Cabinet doors get two latches that only a screwdriver should open. This part is turned from the front and swings a cam behind the door post by 90°.

All depths are from the door's outer face.

- It runs in a fixed housing with a 15 mm bore, from 32.8 behind the face to 1 in front. From there an 18.4 mm counterbore runs to the housing's rim, 4 in front. The bore's front 1.4 mm widens evenly to 16 mm at the counterbore's floor, to lead a seal in.
- The cam is 4 mm thick. Its front face lies 33 behind the door's face. Its hole is 8.2 square with corners rounded to 10.2 across. An M5 × 10 flange screw clamps it from behind.
- Torque at the screwdriver is about 1 N·m.
- The latch must stay where it is left, and must not let dust through the bore.
- It is fitted from the front.
- Indoors, 5 to 40 °C. We need 300 a year.

Nearly everything here is round about one axis, so the part is turned from free-cutting steel; only the square and the slot are milled. Blackening is enough indoors.

An 18 mm collar sits in the counterbore and stops the part from being drawn inward. The journal is 14.9 mm in the 15 mm bore. A groove with a 12 mm floor, 2.8 wide, takes a 12 × 2 O-ring. The bore leaves 1.5 mm for the 2 mm cord, a quarter's squeeze, which both seals and gives the friction that holds the latch in place.

The journal ends 33 mm behind the door, 0.2 beyond the housing, so the clamped cam doesn't jam against it. The 8 mm square is 3.6 long in a 4 mm cam, so the screw's flange presses on the cam and not on the square. The M5 thread is 12 deep. The slot, 2 wide and 2.3 deep, takes an ordinary flat screwdriver.

The model, in CadQuery:

```python
"""Latch insert."""

import cadquery as cq

EDGE_BREAK = 0.3
SHEET = 3
FRONT = -30  # face of the posts
LATCH_FLANGE = 4
LATCH_JOURNAL = 14.9
LATCH_SQUARE = 8
LATCH_CORNERS = 9.8
LATCH_TAP = 12
LATCH_COLLAR = 18
COLLAR_SEAT = 1
COLLAR_TOP = LATCH_FLANGE + 0.3
LATCH_SLOT = (2, 2.3)
LATCH_SEAL = -6
SEAL_GROOVE = (12, 2.8)
CAM_SEAT = FRONT - SHEET
CAM_SHEET = 4
SQUARE_END = CAM_SEAT - CAM_SHEET + 0.4
PITCH = {3: 0.5, 4: 0.7, 5: 0.8, 6: 1, 8: 1.25}
POINT = 0.3  # length of a drill's point, in diameters


def turned(*points):
    """Points (radius, z) of a piece that is round about z."""
    return cq.Workplane("XZ").polyline(points).close().revolve(360, (0, 0, 0), (0, 1, 0))


def drilled_hole(d, depth):
    """The room of a blind hole along +z, with the drill's point."""
    return turned((0, 0), (d / 2, 0), (d / 2, depth), (0, depth + POINT * d))


def tapped_hole(d, depth):
    thread = cq.Workplane("XY").circle(d / 2).extrude(depth)
    return drilled_hole(d - PITCH[d], depth + 3 * PITCH[d]).union(thread)


LATCH_PROFILE = [(LATCH_CORNERS, SQUARE_END), (LATCH_CORNERS, CAM_SEAT), (LATCH_JOURNAL - 1, CAM_SEAT), (LATCH_JOURNAL, CAM_SEAT + 1.5),
                 (LATCH_JOURNAL, COLLAR_SEAT), (LATCH_COLLAR, COLLAR_SEAT), (LATCH_COLLAR, COLLAR_TOP)]


def latch_spindle():
    """Collar, journal with the seal's groove, and the square for the cam, tapped M5."""
    groove = (
        cq.Workplane("XY", origin=(0, 0, LATCH_SEAL - SEAL_GROOVE[1] / 2))
        .circle(LATCH_COLLAR / 2)
        .circle(SEAL_GROOVE[0] / 2)
        .extrude(SEAL_GROOVE[1])
    )
    around_square = (
        cq.Workplane("XY", origin=(0, 0, CAM_SEAT))
        .rect(LATCH_COLLAR, LATCH_COLLAR)
        .rect(LATCH_SQUARE, LATCH_SQUARE)
        .extrude(-CAM_SHEET)
    )
    return (
        turned((0, SQUARE_END), *[(d / 2, z) for d, z in LATCH_PROFILE], (0, COLLAR_TOP))
        .cut(groove)
        .cut(around_square)
        .cut(tapped_hole(5, LATCH_TAP).translate((0, 0, SQUARE_END)))
    )


# screwdriver slot
slot = (
    cq.Workplane("XY", origin=(0, 0, COLLAR_TOP))
    .rect(LATCH_SLOT[0], 2 * LATCH_COLLAR)
    .extrude(-LATCH_SLOT[1])
)

result = latch_spindle().faces(">Z").edges().chamfer(EDGE_BREAK).cut(slot)
```
